Two motors on one cross axis move up and down in the middle of a cart's battery box, and this part, 120 a year, keeps them apart from the batteries and wiring while they can still be taken out downward. From the centre of the box floor, the motors' highest screw heads are at Z 115 and move 15 mm up and 18 mm down, their cables reach X ±107, floor trays end at X ±115, drive legs start at Y ±185, and electrical plugs hang down to Z 182; side sheets stand on the part at Y ±175, welded to it and to both trays, and a 20 mm high tie bar joins its feet at mid-length. Cables rise through grommets for 25 mm holes at X ±62, Y ±92, a buzzer above X 57 to 102, Y -66 to 4 must be heard below, no finger may get in, and the batteries' weight bends the joint between the trays with 24 N m.

The motors must drop out, so the part is an inverted channel, open below. It is laser cut from 1.5 mm S235 and folded twice, and it is welded to the trays.

Outside it is 230 mm wide, to meet both tray floors, and 136 mm high. The roof's underside at Z 134.5 leaves 4.5 mm over the screw heads at full upward travel. Its length of 361 mm ends 4.5 mm short of the drive legs.

Alone, the roof would have to take the 24 N m in bending. Where a slot and two grommet holes lie on one line, only about 243 of its 361 mm are left, and the stress would be about 260 MPa, more than the 235 MPa at which S235 yields. With the tie bar joining the feet, the moment becomes a push in the roof and a pull in the bar of about 190 N, 125 mm apart. The side sheets pass the push on to the trays; without them the walls would still bend at their feet, at about 175 MPa.

Four 25 mm holes take the grommets. Under the buzzer there are six slots of 70 x 5 mm, which let sound out but are too narrow for a finger.

CAD program (CadQuery, mm):

```python
"""Motor tunnel."""

import cadquery as cq

BOX_W = 366
BOX_T = 2
TRAY_W = BOX_W - 2 * BOX_T
FLOOR_GAP, TUNNEL_H, GUARD_T = 230, 136, 1.5  # the motors move and drop out in a tunnel between two trays, outside the box
TUNNEL_L = TRAY_W - 1
GROMMET_X, GROMMET_Y, GROMMET_HOLE = 62, 92, 25  # holes in its roof, which pass a round connector
SOUND_SLOT, SOUND_SLOTS = (70, 5), [(57 + 9 * k, -31) for k in range(6)]  # in the roof under the buzzer, too narrow for a finger


def make_motor_tunnel():
    inside = (
        cq.Workplane("XY")
        .box(FLOOR_GAP - 2 * GUARD_T, TUNNEL_L, TUNNEL_H - GUARD_T, centered=(True, True, False))
        .edges("|Y and >Z")
        .fillet(GUARD_T)
    )
    return (
        cq.Workplane("XY")
        .box(FLOOR_GAP, TUNNEL_L, TUNNEL_H, centered=(True, True, False))
        .edges("|Y and >Z")
        .fillet(2 * GUARD_T)
        .cut(inside)
        .faces(">Z")
        .workplane(origin=(0, 0, TUNNEL_H))
        .rarray(2 * GROMMET_X, 2 * GROMMET_Y, 2, 2)
        .hole(GROMMET_HOLE)
        .faces(">Z")
        .workplane(origin=(0, 0, TUNNEL_H))
        .pushPoints(SOUND_SLOTS)
        .slot2D(*SOUND_SLOT, angle=90)
        .cutBlind(-GUARD_T)
    )


result = make_motor_tunnel()
```
